A robot's wrist has to bolt to the end of its forearm tube, and the wrist must come off without disturbing the tube. Zero is the wrist's rear face, forward positive; angles from the top, anticlockwise seen from the front.

The wrist has a bore of 88 mm, 4 deep, and eight M5 threads, 10 deep, on 100 at 30, 67.5, 112.5 and 150° and opposite, plus a slot for a 5 mm dowel at 0° on that circle. Its rear flange is 124 mm across. The tube ends at −8: pilot 81.96, outside 83, eight M5 threads on 71 from 0°, and a slot for a 5 mm dowel at 22.5°.

Seven lines pass through the middle in a rubber insert of 56 × 10 mm. It must be held from turning and squeezed by 1 mm against the bore's floor. Bending reaches 250 N m and torque 150 N m. 100 a year.

Two bolt circles again, one inside the other, so I turn a ring of 6061, 120 mm across and 12 thick, with a 3 mm spigot for the wrist's bore.

It goes on the tube first. Those eight M5 enter from the front with heads sunk 5.5 mm, below the spigot's face, where the wrist covers them. Bending loads each with 4 × 250 / (8 × 0.071) = 1.8 kN. The wrist's screws come from behind, on the 100 mm circle, where their heads pass the tube with 4 mm to spare. The wrist can then be taken off alone.

An 82 mm socket, 4 deep, centres the tube. A 5 mm dowel at each face sets the angle.

The insert sits in a 56 mm pocket, 8 mm deep, against a 3 mm shoulder with a 50 mm hole. From shoulder to the wrist's bore floor is 9 mm, so the 10 mm rubber is squeezed by 1 and grips lines and pocket alike.

CAD program (build123d, mm):

```python
"""Wrist ring."""

import math
from collections import namedtuple
from types import SimpleNamespace as Features
from build123d import *

FIT = 0.04
LEAD = 0.6
CLEARANCE = {2: 2.2, 3: 3.4, 4: 4.5, 5: 5.5, 6: 6.6, 8: 9, 10: 11, 12: 13.5, 16: 18}
COUNTERBORE = {3: 6, 4: 8, 5: 10, 6: 11, 8: 15, 10: 18, 16: 36}
CORD, GROOVE_W, GROOVE_DEPTH = 2, 2.7, 1.5  # face seals
TUBE_PILOT = 82
TUBE_SOCKET = 4
RING_D, RING_T, RING_SPIGOT, RING_PCD = 120, 12, 88, 100
FOREARM_GRIP, FOREARM_GRIP_SQUEEZE, WRIST_WAY = (56, 10), 1, 50
WAYS = {"+X": Vector(1, 0, 0), "-X": Vector(-1, 0, 0), "+Y": Vector(0, 1, 0), "-Y": Vector(0, -1, 0), "+Z": Vector(0, 0, 1), "-Z": Vector(0, 0, -1)}
CUT = Mode.SUBTRACT


def spot(side, level, a=0, b=0):
    """A point on the face that looks toward side; a and b are its other two coordinates, in the order x, y, z."""
    return Vector({"X": (level, a, b), "Y": (a, level, b), "Z": (a, b, level)}[side[1]])


def facing(side, level, a=0, b=0):
    return Plane(spot(side, level, a, b), x_dir=(0, 1, 0) if side[1] == "X" else (1, 0, 0), z_dir=WAYS[side])


def polar(radius, angle, at=(0, 0)):
    return at[0] + radius * math.cos(math.radians(angle)), at[1] + radius * math.sin(math.radians(angle))


def bolt_circle(count, pcd, start=0, at=(0, 0)):
    return [polar(pcd / 2, start + 360 * k / count, at) for k in range(count)]


def rect(a0, a1, b0, b1, r=0):
    return [(a0, b0, r), (a1, b0, r), (a1, b1, r), (a0, b1, r)]


def turned(points, angle, at=(0, 0)):
    """An outline turned about its origin, which then lies at at."""
    return [(*polar(p[1], angle + 90, polar(p[0], angle, at)), *p[2:]) for p in points]


def corners(points):
    """For each corner (a, b), (a, b, radius) or (a, b, -chamfer): where the edge before ends, the middle of the arc, and where the next begins."""
    found = []
    for before, here, after in zip(points[-1:] + points[:-1], points, points[1:] + points[:1]):
        size, p = here[2] if len(here) > 2 else 0, Vector(here[:2])
        u, v = (Vector(before[:2]) - p).normalized(), (Vector(after[:2]) - p).normalized()
        half = math.radians(u.get_angle(v)) / 2
        back = size / math.tan(half) if size > 0 else -size
        middle = p + (u + v).normalized() * (size / math.sin(half) - size) if size > 0 else None
        found.append((p + u * back, middle, p + v * back))
    return found


def outline(points):
    """The sketch inside these corners."""
    clockwise = sum(p[0] * q[1] - q[0] * p[1] for p, q in zip(points, points[1:] + points[:1])) < 0
    turns = corners(points[::-1] if clockwise else points)
    with BuildSketch() as sketch:
        with BuildLine():
            for (start, middle, end), following in zip(turns, turns[1:] + turns[:1]):
                if middle is not None:
                    ThreePointArc(start, middle, end)
                elif (end - start).length > 1e-6:
                    Line(start, end)
                if (following[0] - end).length > 1e-6:
                    Line(end, following[0])
        make_face()
    return sketch.sketch


def pad(side, level, points, height, mode=Mode.ADD, taper=0, edge=0):
    """Extrudes an outline from level toward side. edge rounds the far rim, or chamfers it if negative."""
    plane = facing(side, level)
    flat = [(*tuple(plane.to_local_coords(spot(side, level, *p[:2])))[:2], *p[2:]) for p in points]
    solid = extrude(outline(flat), height, taper=taper, mode=Mode.PRIVATE).solid()
    rim = solid.faces().sort_by(Axis.Z)[-1].edges()
    if edge:
        solid = solid.fillet(edge, rim) if edge > 0 else solid.chamfer(-edge, None, rim)
    add(solid.moved(plane.location), mode=mode)


def spin(profile, side="+Z", at=(0, 0), mode=Mode.ADD):
    """Revolves a half section (radius, height toward side) about the axis through at."""
    plane = facing(side, 0, *at)
    revolve(plane * (Plane.XZ * outline(profile)), Axis(plane.origin, plane.z_dir), mode=mode)


Flat = namedtuple("Flat", "side level points height")  # all that stands above level inside the outline
Bore = namedtuple("Bore", "side level d depth at lead", defaults=((0, 0), 0))
Groove = namedtuple("Groove", "side level d at", defaults=((0, 0),))  # for an O-ring of bore d
Holes = namedtuple("Holes", "side level spots d depth blind thread pitch thread_depth sink_d sink reamed point lead", defaults=(False, 0, 0, 0, 0, 0, False, 140, 0))


def clear(side, level, spots, size, depth, sink=0):
    """Through holes for screws, counterbored by sink."""
    return Holes(side, level, spots, CLEARANCE[size], depth, sink_d=COUNTERBORE[size] if sink else 0, sink=sink)


def dowelled(side, level, spots, d, depth, through=False):
    return Holes(side, level, spots, d, depth, blind=not through, reamed=True)


def hole_section(h):
    steps = [(h.sink_d, h.sink)] * bool(h.sink) + [(h.thread, h.thread_depth)] * bool(h.thread)
    steps += [(h.d, h.depth)] * (h.depth > h.thread_depth) + [(h.d - 0.2, h.depth + 1)] * (h.reamed and h.blind)
    section, top = [(0, 0)], 0
    for d, depth in steps:
        section += [(d / 2, -top), (d / 2, -depth)]
        top = depth
    if h.lead:
        section[1:2] = [(steps[0][0] / 2 + h.lead, 0), (steps[0][0] / 2, -h.lead)]
    return section + [(0, -top - h.blind * steps[-1][0] / 2 / math.tan(math.radians(h.point / 2)))]


def machine(*features):
    """Cuts features, or named sets of them, into the piece that is being built."""
    for f in features:
        if isinstance(f, Features):
            machine(*vars(f).values())
        elif isinstance(f, Flat):
            pad(f.side, f.level, f.points, f.height, CUT)
        else:
            if isinstance(f, Bore):
                mouth = [(f.d / 2 + f.lead, 0)] * bool(f.lead) + [(f.d / 2, -f.lead)]
                section, spots = [(0, 0), *mouth, (f.d / 2, -f.depth), (0, -f.depth)], [f.at]
            elif isinstance(f, Groove):
                section, spots = rect((f.d + CORD - GROOVE_W) / 2, (f.d + CORD + GROOVE_W) / 2, -GROOVE_DEPTH, 0), [f.at]
            else:
                section, spots = hole_section(f), f.spots
            tool = revolve(Plane.XZ * outline(section), Axis.Z, mode=Mode.PRIVATE)
            with Locations(*[facing(f.side, f.level, *s) for s in spots]):
                add(tool, mode=CUT)


RING_HOLES = bolt_circle(8, RING_PCD, 22.5)
TUBE_HOLES = bolt_circle(8, 71)
WRIST_HOLES = [polar(RING_PCD / 2, half + a) for half in (0, 180) for a in (30, 67.5, 112.5, 150)]  # wider apart at the wrist's top and bottom, to stay inside its walls
TUBE_DOWEL, RING_DOWEL = turned(TUBE_HOLES[:1], 22.5), turned(RING_HOLES[:1], -22.5)  # each between two screws
GRIP_SEAT = 4 + FOREARM_GRIP_SQUEEZE - FOREARM_GRIP[1]  # the floor of the wrist body's pilot squeezes the grip against this shoulder
RING_SECTION = [(WRIST_WAY / 2, TUBE_SOCKET - RING_T, -1), (TUBE_PILOT / 2, TUBE_SOCKET - RING_T), (TUBE_PILOT / 2, -RING_T, -0.4), (RING_D / 2, -RING_T, -2), (RING_D / 2, 0, -0.5),
                ((RING_SPIGOT - FIT) / 2, 0), ((RING_SPIGOT - FIT) / 2, 3, -LEAD), (FOREARM_GRIP[0] / 2, 3, -1), (FOREARM_GRIP[0] / 2, GRIP_SEAT), (WRIST_WAY / 2, GRIP_SEAT)]
RING = Features(
    tube_holes=clear("+Z", 3, TUBE_HOLES, 5, RING_T + 3 - TUBE_SOCKET, sink=5.5),
    body_holes=clear("-Z", -RING_T, WRIST_HOLES, 5, RING_T),
    tube_dowel=dowelled("-Z", TUBE_SOCKET - RING_T, TUBE_DOWEL, 5, 6),
    body_dowel=dowelled("+Z", 0, RING_DOWEL, 5, 6),
)

with BuildPart() as part:
    spin(RING_SECTION)
    machine(RING)

result = part.part
```
